The outer shell of a toy robot's right arm, blue, with a shoulder cap. Datum: the shoulder axis; x outward from the robot's middle, front at -y, z up.

- Shoulder stub, on a rocker in the body: 10 across to x 35.2, 8.6 to x 44.7, then a 5.2 tip to x 51.5. A spring, 6.9 across and 5 long when fitted, presses the arm onto the stub with 16 N. It sits under a 7 mm washer and a screw whose head ends at x 54.2.
- Body: a shoulder collar up to 23 across, from x 31 to 35, to be hidden.
- Hand: a tongue 6 wide, x 37.4 to 44, with a 10 mm flange behind it, at y -8.4, z -52.5, sloping 39 degrees down to the front.
- Inner cover: flush at x 36, with 2.3 mm screws at (y, z) = (10, -31.5) and (1.5, -49), through bosses that end at x 39.5.
- Nothing beyond x 62.
- Outward pull 70 N for ten seconds; turned by hand all round.
- 100,000 a year.

Everything is fitted from the body's side or straight from outside, so the shell is open inward and leaves the mould along x. ABS takes the blue colour right through and stands knocks; the walls are 1.8, in the cap's side up to 2.3, and about 3 under its band.

At the shoulder a tube with an 8.8 bore runs on the stub. Its floor, 1.8 thick, is clamped between stub and spring, and that friction holds a pose. Under a 70 N pull the floor's edge is sheared by 70/(π x 8.4 x 1.8) = 1.5 MPa. The well outside it is 8.4 wide, so spring and washer drop in freely, and the screw head ends 1.0 below the well's rim.

The cap starts at x 32 and is over 33 across, so it covers most of the collar. At the wrist a notch 6.3 wide admits the tongue but holds back the 10 mm flange. Two 4.6 bosses take the cover's screws. Band, rivets and discs are ornament.

CAD program (FreeCAD, mm):

```python
"""Right arm. It is drawn as a left one, with x outward, and mirrored at the end, so the result lies at -x."""

import math
import FreeCAD as App
import Part
from FreeCAD import Vector

X_AXIS = Vector(1, 0, 0)
SIDE = App.Placement(Vector(), App.Rotation(Vector(0, 1, 0), Vector(0, 0, 1), Vector(1, 0, 0), "XYZ"))  # sketches in y and z, heights along x
FRONT = App.Placement(Vector(), App.Rotation(X_AXIS, 90))  # sketches in x and z, heights toward the front
LIMB_WALL = 1.8
LIMB_DRAFT = 1.5
PIN_DRAFT = 0.6
RUN = 0.2
PILOT = 1.8
BOSS = 4.6
ROCKER_JOURNAL, ROCKER_STUB = (10, 35.2), (8.6, 44.7)  # diameter, end
ROCKER_TIP = 5.2
CAP_RIM, ARM_RIM = 32, 36
CAP_RADIUS, CAP_TOP, CAP_BULGE = 16.8, 55.9, (46, 10)
CAP_BOTTOM = [(20, -14.2), (70, -12.4), (70, 26), (20, 26)]
CAP_BAND, BAND_HEIGHT = [(25, -25), (42.4, -25), (42.7, -2), (39, 3.5), (39.3, 25), (25, 25)], 0.8
RIVETS, RIVET_AT, RIVET = (20, 90, 160, 215, 325), (11.5, 50.8), 1.25  # bearings; circle and tip; a rivet's radius
UPPER_ARM = ([(-4.3, -24, 2, 2), (14.5, -24, 2, 7), (14.5, -8, 2, 2), (-4.3, -8, 2, 7)], 51.2, 8)
ARM_RING = ([(-5, -29.5, 4.5, 3.5), (16, -29.5, 4.5, 7), (16, -17.8, 4.5, 3.5), (-5, -17.8, 4.5, 7)], 52.8, 9)
FOREARM = ([(-14.8, -44.5, 2.5, 2), (-2, -60.5, 3, 4), (18.5, -38, 7, 4), (12, -26.3, 5, 3), (-3.8, -28.2, 2, 3)], 53.3, 4)
ARM_DISCS = [(10, -31.5, 8.7, 55.8, 3), (1.5, -49, 6.7, 55.2, 1.5)]
ARM_RIBS = [(-4, -32.6, 4, 51.3, 3.2), (-9, -39.6, 4, 51.5, 3.2)]
SHOULDER_WELL, ARM_SEAT, ARM_HOLE = 8.4, ROCKER_STUB[1] + LIMB_WALL, ROCKER_TIP + 0.35  # the well's diameter, its floor's x, the hole's diameter
ELBOW = ([(-3, -38, 2, 2), (13.2, -38, 2, 2), (13.2, -20, 2, 2), (-3, -20, 2, 2)], 51, 8)  # links the hollows of ring and forearm
COVER, COVER_SCREWS, COVER_SEAT = 1.3, [disc[:2] for disc in ARM_DISCS], 2.2
WRIST_AT, WRIST_DROOP = (-8.4, -52.5), 39
WRIST = App.Placement(Vector(0, *WRIST_AT), App.Rotation(X_AXIS, 180 + WRIST_DROOP)) * SIDE
TONGUE = 6
TONGUE_TOP = 44


def lean(depth, draft):
    return depth * math.tan(math.radians(draft))


def frame(u0, u1, v0, v1):
    return [(u0, v0), (u1, v0), (u1, v1), (u0, v1)]


def sides_of(points):
    return [b - a for a, b in zip(points, points[1:] + points[:1])]


def drawn_in(corners, insets):
    """The corners of a counter-clockwise polygon whose sides have each moved in by their own amount."""
    ways = [side.normalize() for side in sides_of(corners)]
    return [corner + (ways[k] * insets[k - 1] - ways[k - 1] * insets[k]) * (1 / ways[k - 1].cross(ways[k]).z) for k, corner in enumerate(corners)]


def prism(rows, foot, top, at, draft=0.0, wall=0.0):
    """The outline from height foot to top over a plane, drawn in by wall. It narrows toward top by draft."""
    def outline(height, inset):
        corners = drawn_in([Vector(u, v, 0) for u, v in rows], [inset] * len(rows))
        points = [at.multVec(Vector(p.x, p.y, height)) for p in corners]
        return Part.makePolygon(points + points[:1])

    low = outline(foot, wall)
    if not draft:
        return Part.Face(low).extrude(at.Rotation.multVec(Vector(0, 0, top - foot)))
    high = outline(top, wall + lean(abs(top - foot), draft))
    return Part.makeLoft([low, high], True, True)


def turned(rows, u=0, v=0):
    """Rows (radius, height) or (radius, height, corner radius) revolved about the line along x through y = u, z = v."""
    corners = [Vector(row[1], u + row[0], v) for row in rows]
    ends, arcs = [], []
    for k, (row, p) in enumerate(zip(rows, corners)):
        if len(row) > 2:
            a, b = (corners[k - 1] - p).normalize(), (corners[(k + 1) % len(rows)] - p).normalize()
            radius, half = row[2], a.getAngle(b) / 2
            start, end = p + a * (radius / math.tan(half)), p + b * (radius / math.tan(half))
            middle = p + (a + b).normalize() * (radius * (1 / math.sin(half) - 1))
            ends.append((start, end))
            arcs.append([Part.Arc(start, middle, end).toShape()])
        else:
            ends.append((p, p))
            arcs.append([])
    edges = []
    for arc, p, q in zip(arcs, ends, ends[1:] + ends[:1]):
        edges += arc + [Part.LineSegment(p[1], q[0]).toShape()]
    return Part.Face(Part.Wire(edges)).revolve(Vector(0, u, v), X_AXIS, 360)


def post(u, v, d, tip, root, draft=PIN_DRAFT):
    """A boss, or the core pin of a hole: d across at height tip, thicker toward root."""
    return turned([(0, tip), (d / 2, tip), (d / 2 + lean(abs(root - tip), draft), root), (0, root)], u, v)


def pilot(u, v, mouth, bottom, d=PILOT):
    """The core pin of a tapping screw's hole; it has the pilot size at its mouth."""
    way = math.copysign(1, bottom - mouth)
    return post(u, v, d + 0.04 - 2 * lean(abs(bottom - mouth), PIN_DRAFT), bottom, mouth - way)


def puck(u, v, radius, top, edge, foot, wall=0.0, dome=0.3):
    """A slightly domed disc along x with a rounded edge. With wall: the room inside."""
    return turned([(0, foot - wall), (radius - wall, foot - wall), (radius - wall - lean(top - foot, LIMB_DRAFT), top - wall - dome, max(edge - wall, 0.3)), (0, top - wall)], u, v)


def bezier_edge(poles, weights):
    curve = Part.BezierCurve()
    curve.setPoles(poles)
    for i, weight in enumerate(weights, 1):
        curve.setWeight(i, weight)
    return curve.toShape()


def bezier_face(poles, along, across):
    surface = Part.BezierSurface()
    surface.increase(len(along) - 1, len(across) - 1)
    for i, a in enumerate(along):
        for j, b in enumerate(across):
            surface.setPole(i + 1, j + 1, poles[i][j], a * b)
    return surface.toShape()


def pad(rows, top, crown, foot, wall=0.0, full=0.7, past=6):
    """A drafted body with rounded corners and a rounded shoulder, from x = foot to top.

    rows, counter-clockwise: (y, z, reach of the corner's round, width of the shoulder on the side that starts there).
    crown: the shoulder's height. full: 0.7 rounds it like a circle, less flattens it.
    With wall: the room inside, which runs past the foot.
    """
    n, corners = len(rows), [Vector(row[0], row[1], 0) for row in rows]
    base = sides_of(drawn_in(corners, [wall] * n))
    turns = [base[k - 1].getAngle(base[k]) / 2 for k in range(n)]
    reach = [max(rows[k][2] - wall * math.tan(turns[k]) * math.copysign(1, base[k - 1].cross(base[k]).z), 0.4) for k in range(n)]

    def ring(insets, height):
        points = drawn_in(corners, insets)
        sides = sides_of(points)
        flat = [q for k, p in enumerate(points) for q in (p - sides[k - 1] * (reach[k] / base[k - 1].Length), p, p + sides[k] * (reach[k] / base[k].Length))]
        return [Vector(height, q.x, q.y) for q in flat]

    def inset(height):
        return wall + lean(height - foot, LIMB_DRAFT)

    low, knee = foot - past * bool(wall), top - max(crown, wall + 0.5)
    rings = [ring([inset(low)] * n, low), ring([inset(knee)] * n, knee), ring([inset(top)] * n, top - wall), ring([max(row[3], inset(top) + 0.4) for row in rows], top - wall)]
    faces, rims = [], ([], [])
    for k in range(n):
        for picks, across in (((3 * k, 3 * k + 1, 3 * k + 2), (1, math.cos(turns[k]), 1)), ((3 * k + 2, (3 * k + 3) % (3 * n)), (1, 1))):
            for levels, along in ((rings[:2], (1, 1)), (rings[1:], (1, full, 1))):
                faces.append(bezier_face([[level[i] for i in picks] for level in levels], along, across))
            for rim, level in zip(rims, (rings[0], rings[3])):
                rim.append(bezier_edge([level[i] for i in picks], across))
    skin = Part.makeCompound(faces + [Part.Face(Part.Wire(rim)) for rim in rims])
    skin.sewShape()
    return Part.makeSolid(skin.Shells[0])


def dome(wall=0.0):
    """The shoulder cap, before its underside is cut."""
    radius, top, foot = CAP_RADIUS - wall, CAP_TOP - wall, CAP_RIM - 6 * (wall > 0)
    rim = Vector(foot, 0, -radius - lean(CAP_RIM - foot, LIMB_DRAFT))
    tip, centre = Vector(top, 0, 0), Vector(foot, 0, 0)
    curve = Part.BezierCurve()
    curve.setPoles([rim, Vector(CAP_BULGE[0] - wall / 2, 0, 0.5 - radius), Vector(top, 0, wall / 2 - CAP_BULGE[1]), tip])
    section = Part.Face(Part.Wire([curve.toShape(), Part.LineSegment(tip, centre).toShape(), Part.LineSegment(centre, rim).toShape()]))
    return section.revolve(Vector(), X_AXIS, 360)


def lower_arm_forms(wall=0.0):
    """Upper arm, ring and forearm with its discs and ribs. With wall: the room inside."""
    pads = [pad(*form, ARM_RIM, wall) for form in (UPPER_ARM, ARM_RING, FOREARM, *([ELBOW] if wall else []))]
    discs = [puck(y, z, *disc, ARM_RIM, wall, 0.8).rotated(Vector(0, y, z), X_AXIS, 180) for y, z, *disc in ARM_DISCS]
    return [*pads, *discs, *(puck(*rib, ARM_RIM, wall, 0) for rib in ARM_RIBS)]


def arm_forms(wall=0.0):
    return [dome(wall).common(prism(CAP_BOTTOM, -30, 30, FRONT, wall=wall)), *lower_arm_forms(wall)]


def wrist_notch():
    return prism(frame(-3.4, 2, -TONGUE / 2 - 0.15, TONGUE / 2 + 0.15), ARM_RIM - 1, TONGUE_TOP + 0.1, WRIST, PIN_DRAFT)


def shoulder_well():
    return post(0, 0, SHOULDER_WELL, ARM_SEAT, 70, 2)


def make_left_arm():
    stub, stub_end = ROCKER_STUB
    seat = ARM_RIM + COVER_SEAT + COVER
    forms = arm_forms()
    arm = forms[0].multiFuse(forms[1:]).removeSplitter()
    band = dome(-BAND_HEIGHT).common(prism(CAP_BAND, -30, 30, FRONT)).common(prism(CAP_BOTTOM, -30, 30, FRONT, wall=-0.3))
    arm = arm.fuse(band).removeSplitter()
    rivet = puck(0, RIVET_AT[0], RIVET, RIVET_AT[1], RIVET - 0.2, RIVET_AT[1] - 3.5, dome=0)
    arm = arm.multiFuse([rivet.rotated(Vector(), X_AXIS, bearing - 90) for bearing in RIVETS]).removeSplitter()
    arm = arm.cut(arm_forms(LIMB_WALL)).removeSplitter()
    # the tube that sits on the rocker's stub, and bosses for the inner shell
    arm = arm.multiFuse([post(0, 0, stub + 2.9, ROCKER_JOURNAL[1] + 0.3, stub_end + 0.5), post(0, 0, SHOULDER_WELL + 3.6, stub_end, 60, 2).common(dome(LIMB_WALL / 2))]).removeSplitter()
    arm = arm.multiFuse([post(y, z, BOSS, seat, top - 1.2) for y, z, _, top, _ in ARM_DISCS]).removeSplitter()
    arm = arm.cut([shoulder_well(), post(0, 0, stub + RUN, stub_end, CAP_RIM), post(0, 0, ARM_HOLE, stub_end - 1, stub_end + 3, 0)])
    arm = arm.cut([wrist_notch(), *(pilot(y, z, seat, FOREARM[1] - 1) for y, z in COVER_SCREWS)])
    return arm.removeSplitter()


def make_right_arm():
    return make_left_arm().mirror(Vector(), X_AXIS)


result = make_right_arm()
Part.show(result)
```
